Each mast rail of our driverless stacker stands partly beyond the leg that should carry it. Design the support for that overhang; we need 600 a year.

Datum: the leg's upper outer edge. The leg is 50 mm deep, and its top lies 76 mm above the floor. A 19 mm foot plate, 129 mm long, lies on it and reaches 48 mm outward. The rail on the plate spans from 5 mm inside the datum to 35 outside. Between the rail's flanges the plate has a window, which leaves only 23 mm of plate at the rear end. A mast roller dips into this window to 5 mm above the leg's top.

At full load each flange pulls or presses with up to 59 kN. The bumper's lug, 10 mm thick, is fixed to your part's outer side, its underside 31 mm below the datum. Stay at least 25 mm off the floor.

The flange force acts about 15 mm beyond the leg. Carried by the 23 mm strip of plate alone, it would give 59,000 × 15 / (23 × 19² / 6) ≈ 640 MPa, well over the yield of S355. The overhang therefore needs solid metal beneath it.

A plain bar does this: 40 mm wide, 35 high and 129 long, welded to the leg and to the foot plate. The width passes the rail's outer face by 5 mm. The length equals the plate's, so both flanges stand over it. Its top lies level with the leg, which keeps the roller's 5 mm free.

At 35 mm high it backs the whole bumper lug and still ends 41 mm above the floor. S355 welds readily to its neighbours. Every face is flat, so sawing to length is all the shaping needed; there are no holes or steps.

CAD program (CadQuery, mm):

```python
"""Foot block."""

import cadquery as cq

LEG_X = (-605, 70)
FOOT_X = (-59, LEG_X[1])
FOOT_BLOCK_W = 40
BLOCK_H = 35


def make_foot_block():
    """Beside the leg, under the mast.

    x runs along the leg. z = 0 is the block's underside, 35 below the leg's upper outer edge;
    y = 0 is the middle of its width, 20 outside that edge.
    """
    return (
        cq.Workplane("XY", origin=(FOOT_X[0], 0, 0))
        .box(FOOT_X[1] - FOOT_X[0], FOOT_BLOCK_W, BLOCK_H, centered=(False, True, False))
    )


result = make_foot_block()
```
